Carries the rotor of a flooded thruster motor, at 5,750 rpm in sea water. Distances run from the rotor disc's thrust face, positive toward the propeller, in mm.
- Rotor disc: 4.00 bore, from 0 to 5.95. It must stay centred. The propeller is screwed to the disc, so its torque does not pass through this part.
- Two plastic sleeves, 4.02 bore, from −0.1 to −4.85 and from −29.45 to −34.2.
- A bought collar, 4 bore, from −34.3 to −39.3, with an M2.5 set screw at its middle. It bears on the far sleeve.
- Thrust of 29 N either way. Toward the propeller it must pass from disc to collar.
- This part goes in through the disc first, then through both sleeves.
- Needed: 12,000 a year.

Running wet in plastic sleeves asks for a smooth surface that does not rust: bright bar of 316, ground all over and passivated.

The running length is 3.96 mm, which gives 0.06 mm of play in the sleeves. Under the disc it grows to 4.02 mm, a light press fit that centres. I don't trust that fit with the thrust, so the propeller end has a head, 4.6 mm across and 1 mm long. The disc pulls on it over about 3.9 mm², which is 7 MPa at 29 N.

The shaft stays 3.96 mm up to the thrust face, and grows to 4.02 mm over the first 0.3 mm inside the disc. That leaves 5.65 mm of press fit. If it grew over the last 0.3 mm before the disc, it would do so inside the near sleeve. When thrust sets the disc on that sleeve, the shaft would be 4.02 mm thick in the sleeve's 4.02 mm mouth, and no play would be left there.

Disc, sleeves and collar all sit on from the other end, so that end stays plain, with a 0.3 mm chamfer. A flat, 4.5 mm long, gives the collar's set screw a seat, and keeps its burr below the round surface when the shaft is drawn out again. The whole is 46.25 mm long.

The part in FreeCAD (millimetres):

```python
"""Shaft. z runs toward the propeller; the rotor disc's thrust face lies at z = 36.05."""

import FreeCAD as App
import Part
from FreeCAD import Vector

TUBE_FROM = 2.6
TUBE_TO = 35.2
FLANGE_T = 0.75
SHAFT_D, END_PLAY, COLLAR_L = 4, 0.1, 5
PILOT_TOP = 42

THRUST_Z = TUBE_TO + FLANGE_T + END_PLAY  # the rotor's face that bears on a sleeve's flange
COLLAR_Z = TUBE_FROM - FLANGE_T - END_PLAY - COLLAR_L
SHAFT_RUN, SHAFT_PRESS, SHAFT_FLAT = SHAFT_D - 0.04, SHAFT_D + 0.02, 0.4
HEAD_D, HEAD_TOP = 4.6, PILOT_TOP + 1  # the shaft's head takes the thrust, so the press fit only centres
# It grows to the press fit inside the disc, so that the sleeve keeps its play.
SHAFT = [(SHAFT_RUN / 2 - 0.3, COLLAR_Z), (SHAFT_RUN / 2, COLLAR_Z + 0.3), (SHAFT_RUN / 2, THRUST_Z), (SHAFT_PRESS / 2, THRUST_Z + 0.3),
         (SHAFT_PRESS / 2, PILOT_TOP), (HEAD_D / 2, PILOT_TOP), (HEAD_D / 2, HEAD_TOP - 0.2), (HEAD_D / 2 - 0.2, HEAD_TOP)]

points = [Vector(x, 0, z) for x, z in [(0, COLLAR_Z), *SHAFT, (0, HEAD_TOP), (0, COLLAR_Z)]]
shaft = Part.Face(Part.makePolygon(points)).revolve(Vector(0, 0, 0), Vector(0, 0, 1), 360)
flat = Part.makeBox(SHAFT_D, SHAFT_D, COLLAR_L - 0.5,
                    Vector(SHAFT_D / 2 - SHAFT_FLAT, -SHAFT_D / 2, COLLAR_Z))  # for the collar's set screw
shaft = shaft.cut(flat)

result = shaft
Part.show(result)
```
